A robot forearm over open food has a shallow groove at each end of its tube, where ice cream and wash water would collect. Something has to fill it.

- Groove: floor 68 mm in diameter, 5 mm wide.
- The surfaces on both sides are 70 mm in diameter; the filled groove should lie level with them.
- At the wrist end both sides are solid shoulders. At the elbow end only the tube is one: on the other side the 68 mm floor runs on under the coupling's silicone band, which is 11 mm wide and lies against the filler.
- One of the two grooves can only be reached over a 70 mm shoulder.
- It must stay put without adhesive, so that it can be replaced.
- Washed daily; carries no load.
- 80 a year.

To get past a 70 mm shoulder and then sit on a 68 mm floor, the filler must stretch, so it is a closed silicone ring. Silicone also stands the daily wash.

The ring is cut from sleeve with a 1 mm wall, so width is the only thing to cut and no mould is needed. It is 5 mm wide, like the groove.

Its free bore is 67.5 mm, half a millimetre under the floor, so it lies tight. Its outside grows from 69.5 mm to about 70 and comes level with its neighbours. Passing the shoulder stretches it by 70 / 67.5, under 4 %. At the wrist end the groove's two sides keep it from creeping along the arm. At the elbow end the tube does so on one side and the coupling's band on the other, so that band must be back in place before the arm runs.

The part in FreeCAD (millimetres):

```python
"""Forearm ring."""

import FreeCAD as App
import Part
from FreeCAD import Vector

BAND_T = 1
BAND_STRETCH = 0.5
branch_d = 70
band_d = branch_d - 2 * BAND_T
RING_W = 5

outer = Part.makeCylinder((branch_d - BAND_STRETCH) / 2, RING_W)
bore = Part.makeCylinder((band_d - BAND_STRETCH) / 2, RING_W + 2, Vector(0, 0, -1))
ring = outer.cut(bore)

result = ring
Part.show(result)
```
